The top plate of a walking-assistant robot carries the pole that a patient leans on, with 500 N down and 54 N m at the pole's foot. From the pole's axis, with the scanner's side as -y, it rests on four posts with M8 threads at a radius of 105 mm (25 degrees, then every 90) and carries a pole foot 115 mm across with four M6 screws on a 92 mm circle at 45 degrees and a 3 mm index pin at radius 52 mm, 112.5 degrees, a 50 mm square scanner centred at (0, -87) with two M3 threads at (-20, -67) and (20, -107) and leads from its -x side, and a 38 × 74 mm switch panel centred at (-84, 2) with parts hanging below and M3 screws at 13 and 32.5 mm from its centre. Three leads in a grommet 10 mm wide enter at 12 degrees, the shell's rim around it is 232 mm across, and 20 plates are needed a year.

Everything on this plate is a hole pattern, so it is laser-cut flat from 6061-T6, and only the small holes are drilled. At 230 mm across it sits in the shell's rim with 1 mm all round.

The worst post takes 500 / 4 + 54 / 0.21 = 382 N. The weakest strip is 54 mm wide, between the panel's window and the scanner's notch, 30 mm from a post. At 6 mm thick it sees 382 × 30 / 324 = 35 MPa, far below yield.

The notch beside the scanner is open to the rim, so its leads can be laid in with their plugs on. The slot at 12 degrees is open too, which lets the grommet slide in with its leads already in place. The window, 28 × 56 mm, leaves a border for the panel's tapped M3 holes. One reamed hole takes the index pin, so the pole goes on in only one direction.

CAD program (OpenSCAD, mm):

```openscad
// Deck.

$fn = 96;

CLEAR = [[3, 3.4], [4, 4.5], [5, 5.5], [6, 6.6], [8, 9]];
RACK_R = 105;
RACK_ANGLE = 25;
DECK_D = 230;
DECK_T = 6;
DECK_NOTCH = [[-27, -125], [-27, -76], [-47, -75], [-92, -104]];
DECK_SLOT_ANGLE = 12;
DECK_SLOT_R = 78;
DECK_SLOT_W = 10;
PANEL_AT = [-84, 2];
PANEL_WINDOW = [28, 56];
PANEL_SCREWS = [for (x = [-13, 13], y = [-32.5, 32.5]) [x, y]];
SCANNER_Y = -87;
SCANNER_SCREWS = [[-20, 20], [20, -20]];  // URG-04LX foot
POLE_FOOT_PCD = 92;
INDEX_SEAT = 2.98;
FOOT_INDEX_R = 52;
FOOT_INDEX_ANGLE = 112.5;

NOTCH_FILLET = 6;
RIM_FILLET = 2;
WINDOW_FILLET = 3;
eps = 0.01;

function polar(radius, angle) = radius * [cos(angle), sin(angle)];

function ring(diameter, count, start = 0) =
    [for (k = [0 : count - 1]) polar(diameter / 2, start + 360 * k / count)];

RACK_POSTS = ring(2 * RACK_R, 4, RACK_ANGLE);
POLE_FOOT_SCREWS = ring(POLE_FOOT_PCD, 4, 45);
FOOT_INDEX = polar(FOOT_INDEX_R, FOOT_INDEX_ANGLE);

module notch() {
    offset(r = NOTCH_FILLET) offset(delta = -NOTCH_FILLET)
        polygon(DECK_NOTCH);
}

module slot() {
    rotate(DECK_SLOT_ANGLE)
        hull()
            for (x = [DECK_SLOT_R + DECK_SLOT_W / 2, DECK_SLOT_R + DECK_D / 2 - DECK_SLOT_W / 2])
                translate([x, 0]) circle(d = DECK_SLOT_W);
}

module window() {
    translate(PANEL_AT)
        offset(r = WINDOW_FILLET)
            square(PANEL_WINDOW - 2 * [WINDOW_FILLET, WINDOW_FILLET], center = true);
}

module outline() {
    difference() {
        offset(r = RIM_FILLET) offset(delta = -RIM_FILLET)
            difference() {
                circle(d = DECK_D, $fn = 360);
                notch();
                slot();
            }
        window();
    }
}

module holes(diameter, spots) {
    for (p = spots)
        translate([p[0], p[1], -eps])
            cylinder(d = diameter, h = DECK_T + 2 * eps);
}

module deck() {
    difference() {
        linear_extrude(DECK_T) outline();
        holes(lookup(8, CLEAR), RACK_POSTS);
        holes(lookup(6, CLEAR), POLE_FOOT_SCREWS);
        holes(INDEX_SEAT, [FOOT_INDEX]);
        translate([0, SCANNER_Y, 0]) holes(lookup(3, CLEAR), SCANNER_SCREWS);
        translate([PANEL_AT[0], PANEL_AT[1], 0]) holes(3, PANEL_SCREWS);
    }
}

deck();
```
